- Bottom plate of a small indoor classroom robot; it carries drive, castors, battery and line sensor.
- Positions in mm from the plate's centre, front toward −y.
- Tyres: 43 diameter, 19 wide, centred at (±43.75, −18.5), axle 5 above the plate's top.
- Motors lie on top, held by M2 screws at (±23.8, −27.7) and (±23.8, −9.3).
- M3 posts to the deck above: (±35, −44), (±47, 27).
- Castors below: 2.2 mm screws at (±8.2, ±51).
- Battery holder: M3 at (0, 19) and (0, 38); an alternative holder at (±21, 31).
- Line sensor below: M3 at (±10, −24.8). Its leads and cable come up near y = −37, −17 and 3.5, within 14 of the centre line.
- Upright LED board: a tab 8 x 1.6 at (0, −47).
- Load: 4.2 N, resting on the wheels and the rear castor.
- Width limit 135; 20,000 a year, at low cost.

The plate is flat, insulating and full of holes, so I rout it from 1.6 mm FR4. That needs no tool, and a change of hole pattern costs nothing.

The outline is a 120 mm circle, within the 135 mm limit. Two bays let the tyres through and leave a 59 mm waist. At the rear the bay clears the tyre by 2.6 mm. The front edge slopes outward at 25°, so that it passes between tyre and front post.

Three slots of 30.5 x 7.5 mm clear the sensor's leads, so its board can lie flat against the plate. They leave 28.5 mm of the waist. Taking all 4.2 N midway between axle and rear castor, the stress there stays below (4.2 × 69.5/4) / (28.5 × 1.6²/6) = 6 MPa, which is very little for FR4.

M3 holes are 3.2 mm, the smaller ones 2.4 mm. The LED board's slot is 1.8 mm wide, 0.2 mm more than the tab.

The part in FreeCAD (millimetres):

```python
"""Lower deck."""

import math

import FreeCAD as App
import Part
from FreeCAD import Vector

SIDES = (1, -1)  # left, right
AXLE_Y = -18.5
CLAMP_X = 23.8
CLAMP_PITCH = 18.4
BOARD_T = 1.6
DECK_D, WAIST, BAY_Y, BAY_FLARE = 120, 59, (-36.8, 5), 25  # the bays' front edges run out past the posts at this angle
M3_HOLE = 3.2
M2_HOLE = 2.4
LONG_POSTS = [(s * x, y) for x, y in ((35, -44), (47, 27)) for s in SIDES]
CLAMP_HOLES = [(s * CLAMP_X, AXLE_Y + e * CLAMP_PITCH / 2) for s in SIDES for e in SIDES]
SENSOR_SLOTS, SENSOR_SLOT = (-37, -17, 3.5), (30.5, 7.5)  # lower deck: room for the line sensor's leads and cable
AA_HOLDER_HOLES = [(s * 21, 31) for s in SIDES]
CASTOR_Y = 51
CASTOR_PITCH = 16.4
CASTOR_HOLES = [(s * CASTOR_PITCH / 2, e * CASTOR_Y) for e in (-1, 1) for s in SIDES]
HOLDER_Y = 28.5
CELL_PITCH = 19
CELLS = [(-CELL_PITCH / 2, -1), (CELL_PITCH / 2, 1)]  # y, and the way its plus pole points
HOLDER_HOLES = [(0, HOLDER_Y + y) for y, _ in CELLS]
MATRIX_Y = -47
MATRIX_TAB = (8, 1.5)
MATRIX_PLAY = 0.2
LINE_Y = -24.8
LINE_PITCH = 20
LINE_HOLES = [(s * LINE_PITCH / 2, LINE_Y) for s in SIDES]


def upright_edges(shape):
    return [e for e in shape.Edges if e.BoundBox.ZLength > BOARD_T / 2]


def slot(length, width, radius, y):
    box = Part.makeBox(length, width, BOARD_T, Vector(-length / 2, y - width / 2, 0))
    return box.makeFillet(radius, upright_edges(box))


def matrix_slot():
    return slot(MATRIX_TAB[0] + 1, BOARD_T + MATRIX_PLAY, 0.5, MATRIX_Y)


def holes(diameter, places):
    return [Part.makeCylinder(diameter / 2, BOARD_T, Vector(x, y, 0)) for x, y in places]


# wheel bays
flare = math.radians(BAY_FLARE)
corners = [
    Vector(WAIST / 2, BAY_Y[0], 0),
    Vector(WAIST / 2 + WAIST * math.cos(flare), BAY_Y[0] - WAIST * math.sin(flare), 0),
    Vector(DECK_D, BAY_Y[1], 0),
    Vector(WAIST / 2, BAY_Y[1], 0),
]
bay = Part.Face(Part.makePolygon(corners + corners[:1])).extrude(Vector(0, 0, BOARD_T))

deck = Part.makeCylinder(DECK_D / 2, BOARD_T)
deck = deck.cut([bay, bay.mirror(Vector(0, 0, 0), Vector(1, 0, 0))])

bay_edges = [e for e in upright_edges(deck) if BAY_Y[0] - 0.1 < e.CenterOfMass.y < BAY_Y[1] + 0.1]
deck = deck.makeFillet(2, bay_edges)
front_y = min(e.CenterOfMass.y for e in upright_edges(deck))
deck = deck.makeFillet(0.5, [e for e in upright_edges(deck) if e.CenterOfMass.y < front_y + 0.1])

cuts = [slot(*SENSOR_SLOT, 1, y) for y in SENSOR_SLOTS]
cuts.append(matrix_slot())
cuts += holes(M3_HOLE, LONG_POSTS + LINE_HOLES + HOLDER_HOLES + AA_HOLDER_HOLES)
cuts += holes(M2_HOLE, CLAMP_HOLES + CASTOR_HOLES)

result = deck.cut(cuts)
Part.show(result)
```
